The thumb of a prosthetic hand is closed by a braided polyethylene cord, 0.7 mm thick. Two small pulleys lead it: one turns it out of the palm, the other keeps it on the thumb's swing axis.

- Axle: a plain steel pin, 2 mm across, fixed at both ends.
- Housing: a slot 2.6 mm wide and 7.8 mm across, centred on the axle. The cord must never slip down beside the pulley.
- The cord's centre line runs 3.3 to 3.4 mm from the axle's centre.
- Worst load: 107 N in the cord, turned by about 100°.
- Motion: about half a turn each time the thumb closes, slow.
- Nothing may chafe the cord.
- 400 a year.

At a turn of 100° the axle feels 2 × 107 N × sin 50°, about 164 N. Over a 2 mm pin and 2.2 mm of width that is 37 MPa. Brass on steel bears this at half a slow turn per grip, so no ball bearing is needed.

The groove's root is 6 mm across, which puts the cord's centre at 3.35 mm. The groove is 1 mm wide with a round bottom, so the 0.7 mm cord lies free and is not pinched. The rim is 7.2 mm across. It leaves 0.3 mm round the edge and 0.2 mm at each side of the slot, both too narrow for the cord.

The bore is 2.1 mm and runs directly on the pin. Rim, groove and bore are turned in one chucking, so they run true to each other. The pulley is then tumbled to take off every edge that could cut the braid.

The part in FreeCAD (millimetres):

```python
"""Tendon pulley."""

import FreeCAD as App
import Part
from FreeCAD import Vector

PULLEY_D = 7.2
PULLEY_ROOT = 6
PULLEY_THICK = 2.2
PULLEY_GROOVE = 1
PULLEY_BORE = 2.1


def make_pulley():
    bore, rim, root = PULLEY_BORE / 2, PULLEY_D / 2, PULLEY_ROOT / 2
    top, groove = PULLEY_THICK / 2, PULLEY_GROOVE / 2
    sides = Part.makePolygon([
        Vector(root + groove, 0, groove),
        Vector(rim, 0, groove),
        Vector(rim, 0, top),
        Vector(bore, 0, top),
        Vector(bore, 0, -top),
        Vector(rim, 0, -top),
        Vector(rim, 0, -groove),
        Vector(root + groove, 0, -groove),
    ])
    # the round bottom of the groove
    bottom = Part.Arc(
        Vector(root + groove, 0, -groove),
        Vector(root, 0, 0),
        Vector(root + groove, 0, groove),
    ).toShape()
    profile = Part.Face(Part.Wire(sides.Edges + [bottom]))
    return profile.revolve(Vector(0, 0, 0), Vector(0, 0, 1), 360)


pulley = make_pulley()

result = pulley
Part.show(result)
```
